A slide runs up and down a column and carries a long arm, whose centre steadies the work on a gear hobbing machine. Pressing on the work tips the slide off its ways. A part on each side hooks behind the way to hold it. Sideways sizes are from the column's middle.

- Way: its back face is free from 280 mm, where the column's side wall stands, to 320 mm.
- Slide: 420 mm tall. Its cheek is solid from 333 to 385 mm, can be threaded, and ends 0.05 mm behind the way's back face; that is the running play wanted.
- Load: 24 kN at the centre (80/45 cylinder, 70 bar), 1,140 mm from the cylinder's axis, gives 24 x 1,140/420 = 65 kN at the slide's lower end, or 33 kN a side.
- Limit switches on the column begin 45 mm behind the way's back face.
- Travel is slow, 50 mm/s.
- Yearly need: 24.

The pull comes at one end of the slide and well inboard of any screw, so bending sets the thickness. I use a C45 flat, 420 x 100 x 25 mm, milled and ground.

It reaches in to 285 mm, which covers 35 mm of the way's back and stays 5 mm off the column. The cheek already provides the 0.05 mm of play, so one flat ground face both seats and slides, with no step to machine.

Three M16 screws stand 160 mm apart, 360 mm from the column's middle. The load acts 57.5 mm inboard of them: 33 kN x 57.5 mm = 1.9 kN m. The end screw's share of the plate is 130 mm long, less a 17.5 mm hole, with a section modulus of 11,700 mm³. That gives about 160 N/mm², which C45 bears. Levered over the plate's outer edge, the screw sees 33 x 82.5/25 = 109 kN, which is to be tested. On an M16's 157 mm² that is about 690 N/mm². A screw of class 8.8 yields at 640, so I use class 12.9, which yields at 1,080.

Plate and screw heads together stand 41 mm back and pass the switches by 4 mm. The hole pattern is symmetrical, so the same plate fits either side.

CAD program (build123d, mm):

```python
"""Arm keep plate.

The origin lies on the middle screw's axis, in the ground face that seats on the cheek, 360 mm from the column's middle.
x runs along the slide's height, y outward from the column's middle, z from the cheek toward the screw heads.
"""

from functools import cache
from typing import NamedTuple
from build123d import *

STAY_COLUMN_HALF = 280
ARM_Z = (120, 540)  # above the centre point
ARM_HALF = 385
CUT = Mode.SUBTRACT
UP = (Align.CENTER, Align.CENTER, Align.MIN)
DOWN = (Align.CENTER, Align.CENTER, Align.MAX)
WAYS = {"+z": (0, 0, 0), "-z": (180, 0, 0), "+x": (0, 90, 0), "-x": (0, -90, 0), "+y": (-90, 0, 0), "-y": (90, 0, 0)}
METRIC = {4: (0.7, 4.5, 7, 8, 3), 5: (0.8, 5.5, 8.5, 10, 4), 6: (1, 6.6, 10, 11, 5), 8: (1.25, 9, 13, 15, 6), 10: (1.5, 11, 16, 18, 8),
          12: (1.75, 13.5, 18, 20, 10), 16: (2, 17.5, 24, 26, 14), 20: (2.5, 22, 30, 33, 17), 24: (3, 26, 36, 40, 19)}


def on(way, x=0, y=0, z=0, turn=0):
    """A place whose own z axis points that way, turned about it."""
    return Pos(x, y, z) * Rot(*WAYS[way]) * Rot(0, 0, turn)


def both(half, about=0):
    return (about - half, about + half)


def mid(span):
    return (span[0] + span[1]) / 2


def long(span):
    return abs(span[1] - span[0])


def spaced(span, count):
    return [span[0] + k * (span[1] - span[0]) / (count - 1) for k in range(count)]


def grid(us, vs):
    return [(u, v) for u in us for v in vs]


def spot(axis, u, v, w):
    """The point at w along an axis; u and v are the other two of x, y, z, in that order."""
    return {"x": (w, u, v), "y": (u, w, v), "z": (u, v, w)}[axis]


def block(xs, ys, zs, mode=Mode.ADD):
    with Locations((mid(xs), mid(ys), mid(zs))):
        Box(long(xs), long(ys), long(zs), mode=mode)


class Screws(NamedTuple):
    """A pattern of socket screws: thread, length, what they pass before the thread, and the depth of their counterbores."""
    d: int
    length: int
    grip: float
    places: list
    sunk: float = 0

    @property
    def wall(self):
        return self.grip + self.sunk


def pattern(way, face, points, about=(0, 0)):
    """Places for screws whose heads look that way and bear on the plane at face."""
    return [on(way, *spot(way[1], about[0] + u, about[1] + v, face)) for u, v in points]


def within(frames, screws):
    return [frame * p for frame in frames for p in screws.places]


def drill(screws, frame=Location()):
    """Clearance holes in the piece that stands at frame."""
    with Locations(*within([frame.inverse()], screws)):
        Cylinder(METRIC[screws.d][1] / 2, screws.grip, align=DOWN, mode=CUT)
        if screws.sunk:
            Cylinder(METRIC[screws.d][3] / 2, screws.sunk, align=UP, mode=CUT)


STAY_KEEP_SCREWS = Screws(16, 50, 25, pattern("+z", 25, grid(spaced(both(160), 3), [0])))  # class 12.9: the end screw sees 109 kN


@cache
def make_arm_keep_plate():
    with BuildPart() as p:
        block(both(long(ARM_Z) / 2), (STAY_COLUMN_HALF + 30 - ARM_HALF, 25), (0, STAY_KEEP_SCREWS.grip))
        drill(STAY_KEEP_SCREWS)
    return p.part


result = make_arm_keep_plate()
```
